Please design the sleeve that centres and grips a 3/8 inch tool shank in an ER32 chuck. We need 20,000 a year.

All depths are from the front face:
- **Chuck socket:** 8 degrees a side, 32 mm across at 12.7 mm.
- **Nut seat:** presses on the nose at 30 degrees a side.
- **Nut lip:** runs in a groove from 5.5 to 9.1 mm, floor 29.2 mm across, and pulls the sleeve out by the groove's front wall.
- **Standard envelope:** 40 mm long, 33 mm largest diameter.
- **Shank:** 9.525 mm h6, inserted at least 27 mm.

The bore must also close by 1 mm, stay parallel and spring open again. Nut thrust reaches 30 kN, which the two cones turn into about 165 kN of radial force on the shank. Runout is 0.015 mm at most, at up to 20,000 rpm, in coolant, chips and dust.

Closing in parallel rules out slots from one end only, so eight are cut from each end in turn, 22.5 degrees apart. A 1 mm smaller bore narrows each open slot end by 3.14 / 8 = 0.39 mm. Slots 1 mm wide keep 0.6 mm free for chips and leave lands 0.87 mm wide, which carry about 440 MPa.

The floors are arcs of a 50 mm saw whose rim dips to 1.5 mm from the axis. They meet the bore steeply and leave short webs, 5.9 mm long in front and 6.7 mm at the rear, that can flex.

Spring steel at 46 HRC serves both the webs and the gripping lands. The blank is turned from bar, slit soft, hardened and ground. Thin ties left in the bore's grinding stock keep it round until the last grind removes them.

The groove's roots have 0.5 mm radii against cracking. A 27 mm front face leaves a 0.3 mm land between nose cone and groove, so the pulling edge isn't sharp.

CAD program (build123d, mm):

```python
"""Collet, standing on its small rear end at z = 0. The front face, the brief's datum, is on top at z = LENGTH."""

from math import radians, sqrt, tan
from build123d import *

LENGTH = 40
MAX_D = 33
REAR_CHAMFER = 0.3
TAPER_ANGLE = 8
GAUGE_D = 32
GAUGE_DEPTH = 12.7  # behind the front face
NOSE_ANGLE = 30
NOSE_LENGTH = 5.5
FACE_D = 27
GROOVE_D = 29.2
GROOVE_WIDTH = 3.6
ROOT_R = 0.5  # both roots alike
SHOULDER_R = 1
SHOULDER_DROP = 0.6  # the ground taper cuts the shoulder's round short this far behind the groove, in a crisp edge
BORE_D = 3 / 8 * 25.4
BORE_CHAMFER = 0.3
SLOTS = 8  # from each end
SLOT_WIDTH = 1
FRONT_WEB_R = 9.4  # where a rear slot's floor leaves the front face
REAR_WEB_R = 10.3  # where a front slot's floor leaves the rear face
SAW_D = 50  # the floors are arcs of the slitting saw
SAW_TIP_R = 1.5  # the saw's rim dips this near to the axis, so that the webs end short and steep
NOSE_Z = LENGTH - NOSE_LENGTH
SHOULDER_Z = NOSE_Z - GROOVE_WIDTH
TAPER_Z = SHOULDER_Z - SHOULDER_DROP
LAND_Z = LENGTH - (MAX_D - FACE_D) / 2 / tan(radians(NOSE_ANGLE))
SLOT_PITCH = 360 / (2 * SLOTS)
SAW_OFFSET = SAW_TIP_R + SAW_D / 2


def taper_r(z):
    """Radius of the seating taper at height z."""
    return GAUGE_D / 2 + (z - LENGTH + GAUGE_DEPTH) * tan(radians(TAPER_ANGLE))


def saw_inset(web_r):
    """How far from an end face the saw's centre stops, to leave a web of that radius."""
    return sqrt((SAW_D / 2) ** 2 - (SAW_OFFSET - web_r) ** 2)


WALL_R = taper_r(TAPER_Z) - sqrt(SHOULDER_R ** 2 - (SHOULDER_R - SHOULDER_DROP) ** 2)
FRONT_SLOT = (0, saw_inset(REAR_WEB_R), LENGTH)
REAR_SLOT = (SLOT_PITCH, LENGTH - saw_inset(FRONT_WEB_R), 0)

with BuildPart() as collet:
    # Body: taper, groove, nose and bore
    with BuildSketch(Plane.XZ) as section:
        with BuildLine():
            outline = Polyline((WALL_R, SHOULDER_Z), (GROOVE_D / 2, SHOULDER_Z), (GROOVE_D / 2, NOSE_Z),
                               (MAX_D / 2, NOSE_Z), (MAX_D / 2, LAND_Z), (FACE_D / 2, LENGTH),
                               (BORE_D / 2, LENGTH), (BORE_D / 2, 0), (taper_r(0), 0), (taper_r(TAPER_Z), TAPER_Z))
            RadiusArc(outline @ 0, outline @ 1, SHOULDER_R)
        make_face()
        fillet(section.vertices().filter_by_position(Axis.X, GROOVE_D / 2, GROOVE_D / 2), ROOT_R)
        chamfer(section.vertices().sort_by_distance((taper_r(0), 0))[0], REAR_CHAMFER)
        chamfer(section.vertices().group_by(Axis.X)[0], BORE_CHAMFER)
    revolve(axis=Axis.Z)

    # Slots from the front and from the rear in turn, which make the body one zigzag spring
    for angle, web_z, open_z in (FRONT_SLOT, REAR_SLOT):
        with BuildPart(mode=Mode.PRIVATE) as saw_cut:
            with BuildSketch(Plane.XZ):
                SlotCenterPoint((SAW_OFFSET, (web_z + open_z) / 2), (SAW_OFFSET, web_z), SAW_D)
            extrude(amount=SLOT_WIDTH / 2, both=True)
        with PolarLocations(0, SLOTS, start_angle=angle):
            add(saw_cut.part, mode=Mode.SUBTRACT)

result = collet.part
```
